- This is the soft upper surface of an operating table's lower level, on which staff rest hands, forearms and hoses.
- It lies on a flat board, 1,074 mm long and 510 mm wide, and is bonded to it, so that no dirt gets between.
- Four round posts, 40 mm in diameter, rise through it. They stand 180 mm either side of the midline, at 22 mm and 642 mm from the head end.
- Accessory rails run 0.5 mm outside the board's long edges, so nothing may bulge past them.
- The structure above starts 123 mm over the board; hands need room between. Along the left side, seen from the foot end, a beam hangs lower: to 93 mm over the board, 10 mm outside its edge. Beyond the beam, from 105 mm outside the board's edge, a motor-driven pedestal travels along the table, its underside 49 mm over the board.
- Load: leaning, about 100 N on a palm or forearm.
- Wiped with disinfectant after each operation; fluid must not soak in.
- 40 a year.

The surface has to be soft, yet shed fluid. Self-skinning foam, moulded in one piece, does both without a sewn cover whose seams would hold dirt.

The pad matches the board at 1,074 x 510 mm and is 58 mm thick, which leaves 65 mm for hands below the structure above. Its top edge is rounded to 30 mm, so a forearm meets no corner, and its plan corners to 40 mm. The beam on the left leaves only 35 mm above the pad's top: a flat hand passes under it, but a forearm does not. The pedestal beyond it hangs 9 mm below the pad's top, and would strike an arm that reaches in as it travels. So hands and forearms alike have to come from the right, where nothing hangs so low.

The post openings are 44 mm wide, 2 mm clear all round, so the pad drops over posts that already stand. The pair near the head end cannot be closed holes: with the post centre 22 mm from the edge, a 44 mm opening leaves no foam outside it. Those two are slots, open to the end.

The 2 mm gaps round the posts are 58 mm deep, and left open they take in fluid where no cloth reaches. So once the pad is bonded down, and before the structure above goes on, all four are filled from the board up with two-part silicone sealant, flush with the top. At the two slots it fills the open end too, flush with the pad's end, behind a strip of tape that comes off when it has set. A one-part sealant sets from the air inward, and would stay wet at the bottom.

The underside is flat, to lie fully on the board.

CAD program (CadQuery, mm):

```python
"""Body pad. The origin is the middle of its underside; the head end lies toward -X."""

import cadquery as cq

SIDES = (-1, 1)
SECTIONS = ((-762, 312), (334, 930))
PAD_HALF = 255
PAD_T = 58
PAD_EDGE = 30
TRAY_POST_D, TRAY_POST_Y = 40, 180
HEAD_X, FOOT_X = -770, 560
MEMBER_POST = 30
MEMBERS = ((HEAD_X, 1), (-90, -1), (FOOT_X, -1))


def slab(size, radius, at=(0, 0)):
    """A rounded rectangle through the thickness of the pad."""
    return (
        cq.Workplane("XY")
        .box(*size, PAD_T, centered=(True, True, False))
        .edges("|Z")
        .fillet(radius)
        .translate((*at, 0))
    )


POST_X = [x + way * MEMBER_POST for x, way in MEMBERS]
TRAY_POSTS = [(x, side * TRAY_POST_Y) for x in POST_X for side in SIDES]


def section_posts(section):
    return [(x - sum(section) / 2, y) for x, y in TRAY_POSTS if section[0] < x < section[1]]


section = SECTIONS[0]

part = slab((section[1] - section[0], 2 * PAD_HALF), PAD_EDGE + 10)
part = part.faces(">Z").edges().fillet(PAD_EDGE)
for x, y in section_posts(section):  # the gaps round the posts are filled with silicone once the pad is bonded down
    at_end = x + (section[1] - section[0]) / 2 < 2 * TRAY_POST_D
    part = part.cut(slab((TRAY_POST_D + 4 + 60 * at_end, TRAY_POST_D + 4), TRAY_POST_D / 2, (x - 30 * at_end, y)))

result = part
```
